A stepper winds up waste label backing through a toothed belt. Design what holds the motor to the reel's bearing housing. Datum: the reel's axis, x right and y up, seen from the front.

- The housing's flat rear face is 68 mm across, with four M5 threads on a 28.5 mm radius at 45° to the axes. A 10 mm shaft comes out of it; its pulley starts 6 mm behind that face.
- Motor: 56.4 mm square, pilot 38.1 mm, four holes 47.14 mm apart. It sits in front of your part, its shaft pointing back. Its axis is 73.4 mm from the reel's, 27.5° below x, and needs 1 mm of adjustment each way along that line.
- An M8 × 1 sensor, pointing forward, at x 30.0, y 35.5.
- Room: x −36 to 97, y −70 to 104.

Belt pull reaches 160 N. Dry, inside a cover. 200 a year.

Only 6 mm lies between the housing's face and the reel's pulley, so the part is a flat plate 5 mm thick, which leaves 1 mm. In steel, 5 mm gives the motor's M5 screws one diameter of thread; they go in from the motor's side, and no nuts stand in the belt's way. It is laser-cut from S235, tapped and zinc-plated.

The belt is tensioned by sliding the whole plate. Its four holes on the bearing housing are slots, 2 mm between centres, turned 27.5° to point at the motor. The motor itself is located by a 38.4 mm bore round its pilot. A 28 mm hole clears the reel's shaft at either end of the slide.

The outline is a taut line round screws, motor corners and sensor. It reaches x 95.3 and y −64.1, so it keeps inside the cover when it slides.

The part in FreeCAD (millimetres):

```python
"""Motor plate."""

import math
import FreeCAD as App
import Part
from FreeCAD import Vector


def polar(radius, angle, centre=(0, 0)):
    return centre[0] + radius * math.cos(math.radians(angle)), centre[1] + radius * math.sin(math.radians(angle))


def grid(xs, ys):
    return [(x, y) for x in xs for y in ys]


def shifted(spots, x, y):
    return [(a + x, b + y) for a, b in spots]


CLEARANCE = {3: 3.4, 4: 4.5, 5: 5.5, 6: 6.6, 8: 9, 12: 13.5}
HOUSING_SCREWS = [polar(28.5, 45 + 90 * k) for k in range(4)]
MOTOR_ANGLE, MOTOR_DISTANCE = -27.5, 73.4
MOTOR = polar(MOTOR_DISTANCE, MOTOR_ANGLE)
MOTOR_SIDE = 56.4
MOTOR_PILOT = 38.1
MOTOR_HOLES = grid((-23.57, 23.57), (-23.57, 23.57))
MOTOR_PLATE_T = 5
REWIND_PIVOT = (59, 49)
REWIND_LEVER = 40
FLAG_ARM, FLAG_ANGLE, FLAG_LEAD = 32, 142, 23  # these place the sensor, 32 mm from the pivot of the lever that it watches
DANCER_SENSOR = polar(FLAG_ARM, REWIND_LEVER + FLAG_ANGLE + FLAG_LEAD, REWIND_PIVOT)


def drill(d, depth, spots):
    """Cylinders that cut holes of this depth, up from z = 0."""
    return [Part.makeCylinder(d / 2, depth, Vector(x, y, 0)) for x, y in spots]


def tangent(a, ra, b, rb):
    """The direction, in degrees, from each centre to the line that touches two circles."""
    return math.degrees(math.atan2(b[1] - a[1], b[0] - a[0]) - math.asin((rb - ra) / math.dist(a, b))) - 90


def hull(wheels):
    """The face inside a line drawn anticlockwise round the wheels (centre, radius)."""
    pairs = list(zip(wheels, wheels[1:] + wheels[:1]))
    angles = [tangent(*a, *b) for a, b in pairs]
    edges = []
    for k, (((a, ra), (b, rb)), angle) in enumerate(zip(pairs, angles)):
        after = angles[(k + 1) % len(angles)]
        turn = (after - angle) % 360
        start, end = Vector(*polar(ra, angle, a)), Vector(*polar(rb, angle, b))
        edges.append(Part.LineSegment(start, end).toShape())
        edges.append(Part.Arc(end, Vector(*polar(rb, angle + turn / 2, b)), Vector(*polar(rb, after, b))).toShape())
    return Part.Face(Part.Wire(edges))


x, y, corner = *MOTOR, MOTOR_SIDE / 2 - 4
thickness = Vector(0, 0, MOTOR_PLATE_T)
plate = hull([(HOUSING_SCREWS[1], 10), (HOUSING_SCREWS[2], 10), ((x - corner, y - corner), 6), ((x + corner, y - corner), 6), ((x + corner, y + corner), 6), (DANCER_SENSOR, 10)]).extrude(thickness)

holes = drill(28, MOTOR_PLATE_T, [(0, 0)])
holes += drill(MOTOR_PILOT + 0.3, MOTOR_PLATE_T, [MOTOR])
for screw in HOUSING_SCREWS:
    # the plate slides to tension the belt
    ends = [(polar(offset, MOTOR_ANGLE, screw), CLEARANCE[5] / 2) for offset in (-1, 1)]
    holes.append(hull(ends).extrude(thickness))
holes += drill(5, MOTOR_PLATE_T, shifted(MOTOR_HOLES, *MOTOR))
holes += drill(8, MOTOR_PLATE_T, [DANCER_SENSOR])  # M8 x 1

result = plate.cut(holes)
Part.show(result)
```
